- Lines a window in a removable steel door, so that the opening looks deep and no one sees or reaches into the gap behind the sheet.
- The door is 4 mm mild steel. Its window is 335 x 175 mm with 6 mm corner radii, its middle 238 mm above the floor; this part is welded to the door's back round it and must not narrow it.
- Directly behind the door is a fixed sheet, 4 mm thick, with an opening of 380 x 220 mm. Seen from the window's middle, that opening's middle lies 13 mm toward one end and 3 mm lower. The part passes through it each time the door comes off.
- Cables hang from 40 mm behind the door.
- 80 a year. It carries no load, but it should stiffen the door.

A frame cut from plate would waste its whole middle, and four welded strips would need four corner welds. I bend one flat bar of S235, 30 x 3 mm and about 1,018 mm long, round the window's outline.

The inside is 335 x 175 mm with 6 mm radii, flush with the window. Six millimetres is twice the bar's thickness, an easy bend in mild steel. The ends meet in the middle of the lower side with a 1 mm gap, which takes up small errors in length. With the window so near the floor, a person standing looks down on that side. The collar fits as well turned half round, so it should be welded on with the gap at the top, where it is hardest to see.

Outside it measures 341 x 181 mm, so it passes the opening behind with at least 6 mm to spare at the tighter end. At 30 mm deep it covers the edge of the fixed sheet and stays 10 mm clear of the cables. Standing on edge, it stiffens the thin door round its window.

The model, in FreeCAD:

```python
"""Rear collar."""

import FreeCAD as App
import Part
from FreeCAD import Vector

SEAM = 1
REAR_WINDOW = (335, 175)
WINDOW_R, COLLAR_T, COLLAR_DEPTH = 6, 3, 30
size = REAR_WINDOW


def rounded_block(width, height, radius):
    """Block centred on the Z axis, with its upright edges rounded."""
    block = Part.makeBox(width, height, COLLAR_DEPTH, Vector(-width / 2, -height / 2, 0))
    uprights = [e for e in block.Edges if abs(e.CenterOfMass.z - COLLAR_DEPTH / 2) < 1e-6]
    return block.makeFillet(radius, uprights)


outer = rounded_block(size[0] + 2 * COLLAR_T, size[1] + 2 * COLLAR_T, WINDOW_R + COLLAR_T)
window = rounded_block(size[0], size[1], WINDOW_R)
seam = Part.makeBox(SEAM, 4 * COLLAR_T, COLLAR_DEPTH,
                    Vector(-SEAM / 2, -size[1] / 2 - 2 * COLLAR_T, 0))
bar = outer.cut(window).cut(seam)

result = bar
Part.show(result)
```
